A carriage with a 600 kg load rolls on four flanged rollers, and each needs an axle, held at one end only. Count outward from the outer face of its lug, a 10 mm plate with a reamed 15 mm hole. Two 6202 bearings (15 bore, 11 wide) sit at 10 to 21 and 31 to 42 mm. Loose spacers of 20 mm outside diameter fill the gaps before and between them. A lip seal at 42 to 49 runs on a 20 mm diameter, and the roller ends at 49.

With the load off centre, one roller carries 3.2 kN, acting 30 mm out from the lug. Behind the lug 40 mm is free. The carriage rolls through hot detergent spray, and fitters must be able to change a roller with ordinary spanners. Make it 160 a year.

Bending at the lug decides this axle: 3.2 kN × 30 mm = 96 N·m. On the bare 15 mm journal that is 290 MPa, too much for annealed stainless 304. So the axle is a through bolt. A 20 mm shoulder pulls bearings and spacers against the lug, and while they stay clamped they bend as one 20 mm section, at 122 MPa. That takes about 17 kN of clamping, which pulls this M12 to 202 MPa; with the twist of tightening, even on a greased thread, it reaches about 245 MPa, and annealed 304 yields at about 210. So the bar is duplex stainless 1.4462, which yields at 450 MPa or more and bears the 290 MPa even if the clamping is lost. It costs more than 304 and turns more slowly. The clamped axle still wants a proof load.

The shoulder is also the seal's running land. The 14.99 mm journal continues 9 mm into the 10 mm lug, so the reamed hole takes the side load, while the M12 thread only clamps and the nut can't bottom on the journal.

It is turned from 22 mm hexagon bar, whose flats remain as a 5 mm head for the spanner. Journal, land and thread are cut in one chucking, so they run true.

The model, in OpenSCAD:

```openscad
// Roller axle. Its journal runs on into the lug, so that the thread M12 only clamps; the outer seal runs on the land under its head.
// z points outward from the lug; z = 0 is the roller's inner end, 3 mm out from the lug's outer face.
// Duplex stainless 1.4462: annealed 304 would yield in the thread when the nut is tightened.

$fn = 96;

ROLLER_W = 46;
PLATE = 10;  // thickness of the lug
AXLE_D = 15;
AXLE_FLATS = 22;
ROLLER_GAP = 3;
ROLLER_SEAL_W = 7;  // a lip seal outside each bearing
SEAL_LAND = 20;
eps = 0.01;

journal = AXLE_D - 0.01;
shoulder = 1 - ROLLER_GAP - PLATE;
tip = -33;
land = ROLLER_W - ROLLER_SEAL_W;
head = ROLLER_W + 1;

module hexagon(flats, length) {
    cylinder(d = flats / cos(30), h = length, $fn = 6);
}

// Revolves a profile of [diameter, z] about z.
module turn(profile) {
    rotate_extrude()
        polygon([for (p = profile) [p[0] / 2, p[1]]]);
}

module axle() {
    union() {
        turn([
            [0, tip], [9.6, tip], [12, tip + 1.2], [12, shoulder],
            [14, shoulder], [journal, shoulder + 0.8], [journal, land],
            [SEAL_LAND - 1, land], [SEAL_LAND, land + 1.5],
            [SEAL_LAND, head + eps], [0, head + eps]
        ]);
        translate([0, 0, head])
            hexagon(AXLE_FLATS, 5);
    }
}

axle();
```
